This shell closes the upper back of a running robot and carries two cooling fans and the emergency stop button. Measured from the torso's middle, the side frames' rear edges and the pelvis top, the frames offer M3 threads at ±91 mm, heights 146, 320 and 416; the fans are 60 mm square with holes 50 mm apart, centred at ±44 mm and height 316, with their backs 14 mm behind the frames, and the button needs a 16 mm hole at height 246. Two frame arms, 8 mm thick at ±91 mm, pass out through the shell between heights 348 and 378 to a cross bar 35 mm behind the frames, the sides are at ±97.5 mm, the shell below ends at 127.5 mm and the roof is at 456 mm; a hand may strike the button with 150 N, and 50 are needed a year.

Fan posts, grilles, screw pillars and a button seat in one skin would need a costly mould. At 50 a year the shell is printed in PA12, with a 2.5 mm wall, and painted.

It bulges to 28 mm behind the frames, which leaves 7 mm to the cross bar. Six pillars, 11 mm in diameter, reach forward to the frames' edges, so tightening the M3 screws does not bend the skin.

Each fan sits on four 7 mm posts with 2.3 mm pilot holes for tapping screws. Behind it, three rings of slots, 5 mm wide, pass the air. The fan's back stands 8 to 10 mm off the skin. Left open all round, this gap would be about as large as the slots, and much of the air would only circle inside the torso. So a round duct, with a bore of 57 mm and a 2 mm wall, leads from the skin to each fan's back.

The button gets a flat seat 22 mm across and 3.5 mm thick. Its hole is 16.3 mm, so the seat is only a ring 2.85 mm wide, and the skin alone would flex under a blow: between the pillars, 182 mm apart, 150 N would bend it by 5 mm or more. So two ribs inside, 4 mm thick and about 15 mm deep, run from side to side 18 mm above and below the button's middle. No pillar stands at their heights, so their ends reach forward to the frames' edges and rest there. They share the blow: with 36 mm of skin to each, their second moments of area add up to 7800 mm⁴, and at a modulus of 1700 MPa they bend by 150 × 182³ / (48 × 1700 × 7800) = 1.4 mm.

The arms pass through notches that begin 3 mm inboard of them and open through the shell's sides. The shell therefore slides on straight from behind, before the cross bar is fitted.

The part in FreeCAD (millimetres):

```python
"""Back shell, with x forward, y to the left and z up from the point midway between the robot's hip centres.

The side frames' rear edges lie at x = -90 and the pelvis top at z = 84."""

import math
import FreeCAD as App
import Part
from FreeCAD import Vector

LEFT, RIGHT = 1, -1
CLEAR = {2: 2.4, 2.5: 2.9, 3: 3.4, 4: 4.5, 5: 5.5, 6: 6.6, 8: 9}
COARSE = {2: 2.6, 2.5: 3.1, 3: 3.8}  # clearance holes in plastics
COUNTERBORE = {2.5: 5.1, 3: 6.2, 4: 7.6, 5: 9.5, 6: 11}
TAPPING_PILOT = 2.3
PELVIS_TOP = 84
SHELL = 2.5  # printed covers
TORSO_TOP, TORSO_HALF, FRAME_T = 540, 97.5, 8
FRAME_Y = TORSO_HALF - SHELL - FRAME_T  # inner face of the side frames
FRAME_BACK = -90  # the frame inside the shells
BAY_TOP = 212
SEAM = 0.5
TORSO_ROWS = [(PELVIS_TOP, -106, 85, 90, 88), (BAY_TOP, -110, 85, 90, 88), (222, -110, 85, 94, 60), (474, -118, 85, 105, 60),
              (532, -114, 77, 86, 66), (TORSO_TOP, -108, 74, 80, 64)]  # height, back, front corner, front, half width of the front
BACK_SCREWS_Z = (230, 404, 500)
BAR_Z = 462
FAN_BORE, FAN_HOLES = 57, 50
FAN_AT = (44, 400)
STOP_AT = (-114, 0, 330)
STOP_PANEL = 3.5
X, Z = Vector(1, 0, 0), Vector(0, 0, 1)


def polar(r, degrees, centre=(0, 0)):
    return centre[0] + r * math.cos(math.radians(degrees)), centre[1] + r * math.sin(math.radians(degrees))


def chain(arcs):
    """A wire from corners (one point) and arcs (three points), joined by straight lines."""
    edges = []
    for arc, following in zip(arcs, arcs[1:] + arcs[:1]):
        if len(arc) == 3:
            edges.append(Part.Arc(*arc).toShape())
        if (following[0] - arc[-1]).Length > 1e-6:
            edges.append(Part.LineSegment(arc[-1], following[0]).toShape())
    return Part.Wire(edges)


def outline(corners, z):
    """A polygon of (x, y) or (x, y, corner radius) at height z."""
    points, arcs = [Vector(c[0], c[1], z) for c in corners], []
    for k, (corner, p) in enumerate(zip(corners, points)):
        if len(corner) == 2:
            arcs.append((p,))
            continue
        a, b = (points[k - 1] - p).normalize(), (points[(k + 1) % len(points)] - p).normalize()
        half = a.getAngle(b) / 2
        run, rise = corner[2] / math.tan(half), corner[2] / math.sin(half) - corner[2]
        arcs.append((p + a * run, p + (a + b).normalize() * rise, p + b * run))
    return chain(arcs)


def rod(d, x0, x1, y, z):
    """A cylinder along X."""
    return Part.makeCylinder(d / 2, x1 - x0, Vector(x0, y, z), X)


def arc_slot(r, width, start, end, centre, x0, x1):
    middle = (start + end) / 2
    arcs = [tuple(Vector(x0, *polar(radius, a, centre)) for a in angles)
            for radius, angles in ((r + width, (start, middle, end)), (r, (end, middle, start)))]
    return Part.Face(chain(arcs)).extrude(X * (x1 - x0))


FRAME_MID = FRAME_Y + FRAME_T / 2
BOTH = (LEFT, RIGHT)
FANS = [(side * FAN_AT[0], FAN_AT[1]) for side in BOTH]


def torso_skin(wall):
    sections = []
    for z, back, corner, front, half in TORSO_ROWS:
        y = TORSO_HALF - wall
        left = [(front - wall, half - wall / 3, 4), (corner - wall * 0.7, y, 4), (back + wall, y, 12 - wall)]
        right = [(px, -py, r) for px, py, r in reversed(left)]
        sections.append(outline(left + right, z - wall * (z in (PELVIS_TOP, TORSO_TOP))))
    return Part.makeLoft(sections, True, True)


# The part of the torso's skin behind the frames, with a pillar at each edge screw
screws = [(side * FRAME_MID, z) for z in BACK_SCREWS_Z for side in BOTH]
pillars = [rod(11, FRAME_BACK - 50, FRAME_BACK, y, z) for y, z in screws]
shell = torso_skin(0).cut(torso_skin(SHELL).cut(pillars))
z0, z1 = BAY_TOP + SEAM, TORSO_TOP + 1
shell = shell.common(Part.makeBox(FRAME_BACK + 200, 4 * TORSO_HALF, z1 - z0, Vector(-200, -2 * TORSO_HALF, z0)))

added, holes = [], []

# Holes for cap screws
for y, z in screws:
    holes.append(rod(COARSE[3], FRAME_BACK - 11, FRAME_BACK, y, z))
    holes.append(rod(COUNTERBORE[3] + COARSE[3] - CLEAR[3], FRAME_BACK - 50, FRAME_BACK - 10, y, z))

for side in BOTH:
    holes.append(Part.makeBox(200, 14, 45, Vector(-200, side * FRAME_MID - 7, BAR_Z - 37)))

for y, z in FANS:
    for a in (-1, 1):
        for b in (-1, 1):
            post = (y + a * FAN_HOLES / 2, z + b * FAN_HOLES / 2)
            added.append(rod(7, -114.5, -104, *post))
            holes.append(rod(TAPPING_PILOT, -113, -104, *post))
    added.append(rod(FAN_BORE + 4, -114.5, -104, y, z).cut(rod(FAN_BORE, -114.5, -104, y, z)))  # ducts
    for r in (10.4, 16.9, 23.4):
        for a in (45, 135, 225, 315):
            holes.append(arc_slot(r, 5, a + 5, a + 85, (y, z), -200, -108))

rib = [(-112, -96, 10.5), (FRAME_BACK, -96), (FRAME_BACK, -FRAME_Y), (-96, -FRAME_Y),
       (-96, FRAME_Y), (FRAME_BACK, FRAME_Y), (FRAME_BACK, 96), (-112, 96, 10.5)]
for way in BOTH:  # above and below the button, they take a blow on it to the frames' edges
    added.append(Part.Face(outline(rib, STOP_AT[2] + 18 * way - 2)).extrude(Z * 4))
added.append(rod(22, STOP_AT[0], STOP_AT[0] + STOP_PANEL, *STOP_AT[1:]))
holes.append(rod(16.3, STOP_AT[0], STOP_AT[0] + 10, *STOP_AT[1:]))

result = shell.multiFuse(added).removeSplitter().cut(holes).removeSplitter()
Part.show(result)
```
